- The middle piece of a universal joint in the shaft that turns a robot's tool.
- Four hardened pins, 6 x 15 mm, are its trunnions, on two axes at 90° in one plane. Each must start 3 mm from the centre and end at 18 mm.
- Needle cups run on the trunnions from 10.5 mm outward.
- Yoke washers stand 20 mm apart on each axis; the cross needs 0.3 mm of end play between them and takes their thrust.
- Peak torque 7.5 Nm. In an overload the shaft pulls with up to 1.6 kN before its release lets go, and a single trunnion bears up to 1.8 kN.
- Trunnions are pressed in after the cross stands in its yoke.
- 300 a year.

Pressed pins need a definite depth, and a press can't feel 3 mm from the centre. I put a 6 mm hardened pin through the middle, square to all four trunnions, and each trunnion is pushed in until it stops on it. The block is 12 mm thick, the length of that pin.

It is 19.7 mm across, which leaves the 0.3 mm of play between washers 20 mm apart. The corners are chamfered 4 mm.

The overload settles the material. The worst loaded trunnion takes 1,800 N about 14.5 mm from the centre and is held over only 6.5 mm of hole. The peak pressure at the hole's mouth is about 390 MPa. 6061 would yield at roughly 275 MPa; 7075-T6 stands about 500.

The block is profiled from plate. Opposite holes are reamed in one pass, so their trunnions share an axis. They are 0.03 mm under the pins' size for the press.

CAD program (CadQuery, mm):

```python
"""Cross."""

import cadquery as cq

FINE_LEAD = 0.3  # lead-in chamfers
DOWEL_D = 6
DOWEL_PRESS, TRUNNION_PRESS = 0.02, 0.03  # the m6 pins are pressed into holes reamed so much under 6 mm: first the middle pin's, then the trunnions'
YOKE_GAP = 22
YOKE_WASHER, CROSS_END_PLAY = (16, 10.2, 1), 0.3  # bonded inside each ear, round its cup's mouth; the washers centre the cross and take its thrust
CROSS_W, CROSS_T, CROSS_CORNER = YOKE_GAP - 2 * YOKE_WASHER[2] - CROSS_END_PLAY, 12, 4


def seat(body, side, diameter, depth, lead=FINE_LEAD):
    """A bore that something fits, with its lead-in."""
    return (
        body.faces(side)
        .workplane(origin=(0, 0, 0))
        .cskHole(diameter, diameter + 2 * lead, 90, depth)
    )


cross = cq.Workplane("XY").box(CROSS_W, CROSS_W, CROSS_T).edges("|Z").chamfer(CROSS_CORNER)
cross = seat(cross, ">Z", DOWEL_D - DOWEL_PRESS, CROSS_T)
for side in (">X", ">Y", "<X", "<Y"):
    cross = seat(cross, side, DOWEL_D - TRUNNION_PRESS, CROSS_W / 2)

result = cross
```
